A rail car of about 12 t runs on four wheels, and the two on its left rail must carry load without steering. Each rolls on an A75 crane rail, whose head is 75 mm wide with 63 mm of it flat. The wheels on the other rail let the car wander 5 mm either way, and the gauge is true to ±5 mm; this wheel must never bind on the head, yet must catch the car if it strays further.

The axle's centre lies 200 mm above the rail. Its seat is 75 mm in diameter, 0.06 mm oversize, with a 20 × 12 × 100 mm parallel key, and bearing rings press on both wheel faces, 125 mm apart. There is room for 245 mm of radius. Expect 40 kN of wheel load, 6.5 kN of peak traction, and scale on the rail. Six are needed a year.

Wander and gauge error add up to 10 mm a side, so the tread is 75 + 20 = 95 mm wide. Nothing is left over, so the car's own wheel spacing must be set true. That leaves two flanges of 15 mm within the 125 mm between the bearing rings. They stand 15 mm above the 400 mm tread, at 430 mm diameter, and touch the rail only if the guidance fails.

On the flat of the head, 40 kN gives a contact pressure of 0.418 × √(40,000 × 210,000 / (63 × 200)) = 340 MPa. 42CrMo4 carries that easily and resists wear by scale.

The wheel is turned from a solid blank, since six a year don't repay a forging die. The bore is a plain 75 mm, to be shrunk on the seat, with a keyway right through. At peak traction the key alone would see 1.3 kN m / 37.5 mm = 35 kN, or about 96 MPa on its flank. The flange edges are chamfered 2 mm.

CAD program (CadQuery, mm):

```python
"""Floating wheel."""

import cadquery as cq

WHEEL_D = 400
FLANGE_D = 430
WHEEL_WIDTH = 125
FLOATING_TREAD = 95
WHEEL_BORE = 75

KEY_SIZES = {75: (20, 12, 7.5, 4.9), 70: (20, 12, 7.5, 4.9), 45: (14, 9, 5.5, 3.8)}  # DIN 6885: width, height, depth in the shaft, depth in the hub


def keyway(d, z0, z1):
    width, depth = KEY_SIZES[d][0], KEY_SIZES[d][3]
    return (
        cq.Workplane("XY", origin=(0, 0, z0))
        .box(d / 2 + depth, width, z1 - z0, centered=(False, True, False))
    )


tread_width = FLOATING_TREAD

rim, tread, half, gap, bore = FLANGE_D / 2, WHEEL_D / 2, WHEEL_WIDTH / 2, tread_width / 2, WHEEL_BORE / 2
part = (
    cq.Workplane("XZ")
    .polyline([(bore, -half), (rim, -half), (rim, -gap), (tread, -gap), (tread, gap), (rim, gap), (rim, half), (bore, half)])
    .close()
    .revolve(360, (0, 0, 0), (0, 1, 0))
)
part = part.edges("%CIRCLE").edges(cq.selectors.RadiusNthSelector(-1)).chamfer(2)
part = part.edges("%CIRCLE").edges(cq.selectors.RadiusNthSelector(0)).chamfer(1)

result = part.cut(keyway(WHEEL_BORE, -half, half))
```
